This is the upright of a garden light, 50 mm outside to suit the hollow faces of its two arms, and 4,000 a year are needed for use in rain and sea air. Measured up from its foot, it stands in a 50.3 mm hole, takes a welded 46.6 mm disc inside at 24 mm and an M10 arm thread through each side at 856 mm, and ends at 892.5 mm under a cap that must seal to IP65. The cap's skirt is 48.3 mm across for its first 8 mm, then 47.5 mm down to 15 mm, with a 2 mm O-ring in a 44.3 mm groove 12 mm below the rim; an M3 screw holds it from the back, 5 mm down, a screwdriver must be able to lift it there, and a hand on the light bends the post with 13 N m.

Drawn 316 tube with a 1.5 mm wall does this with little work. 13 N m gives only 5 MPa, so the wall is set by what the top must lose to boring. A raw bore is too loose in size for an O-ring, so I bore it to 47.6 mm where the ring sits: (47.6 - 44.3) / 2 leaves 1.65 mm for the 2 mm cord, a squeeze of 17.5%.

The first 8 mm are opened to 48.4 mm. The ring, 48.3 mm across in its groove, therefore passes the 3.4 mm screw hole without being pressed into its edge, and a 15 degree taper then squeezes it. That leaves 0.8 mm of wall at the rim. The holes are drilled before boring, which takes off the burr at the screw hole. The arm holes are 10.2 mm, and a notch 1.2 mm deep at the back lets a screwdriver under the cap.

The part in OpenSCAD (millimetres):

```openscad
// Post.

$fn = 96;

HEIGHT = 900;
POST_D = 50;
POST_WALL = 1.5;  // drawn tube, bought to 0.25 outside and 0.3 in the bore
POST_BORE = POST_D - 2 * POST_WALL;
RECESS = 2;
CAP_RIM = 1.5;
DOME_H = 4;
LEAD_IN = 15;  // degrees, where a bore takes an O-ring
// the post's top is bored: the O-ring passes the screw hole unsqueezed
TOP_D = 48.4;
TOP_L = 8;
CAP_SEAT_D = 47.6;
CAP_SEAT_L = 16;
CAP_SCREW_AT = 5;
CAP_SCREW_HOLE = 3.4;
// notch for a screwdriver under the cap's rim, at the back
PRY_D = 8;
PRY_DEPTH = 1.2;
POST_TOP = HEIGHT - DOME_H - CAP_RIM;
ARM_Z = HEIGHT - 42;
SEAM_CHAMFER = 0.5;
EDGE_BREAK = 0.2;
TAIL_HOLE = 10.2;

// Length of the taper between two bores.
function lead_in(wide, narrow) = (wide - narrow) / 2 / tan(LEAD_IN);

top = POST_TOP - RECESS;
seat = TOP_L + lead_in(TOP_D, CAP_SEAT_D);

module tube() {
    rotate_extrude()
        polygon([
            [POST_BORE / 2, 0],
            [POST_D / 2, 0],
            [POST_D / 2, top],
            [TOP_D / 2 + EDGE_BREAK, top],
            [TOP_D / 2, top - EDGE_BREAK],
            [TOP_D / 2, top - TOP_L],
            [CAP_SEAT_D / 2, top - seat],
            [CAP_SEAT_D / 2, top - CAP_SEAT_L],
            [POST_BORE / 2, top - CAP_SEAT_L - SEAM_CHAMFER]
        ]);
}

module post() {
    difference() {
        tube();

        translate([0, 0, ARM_Z - RECESS])
            rotate([0, 90, 0])
                cylinder(d = TAIL_HOLE, h = 2 * POST_D, center = true);

        for (cut = [[CAP_SCREW_HOLE, CAP_SCREW_AT], [PRY_D, PRY_DEPTH - PRY_D / 2]])
            translate([0, 0, top - cut[1]])
                rotate([-90, 0, 0])
                    cylinder(d = cut[0], h = POST_D);
    }
}

post();
```
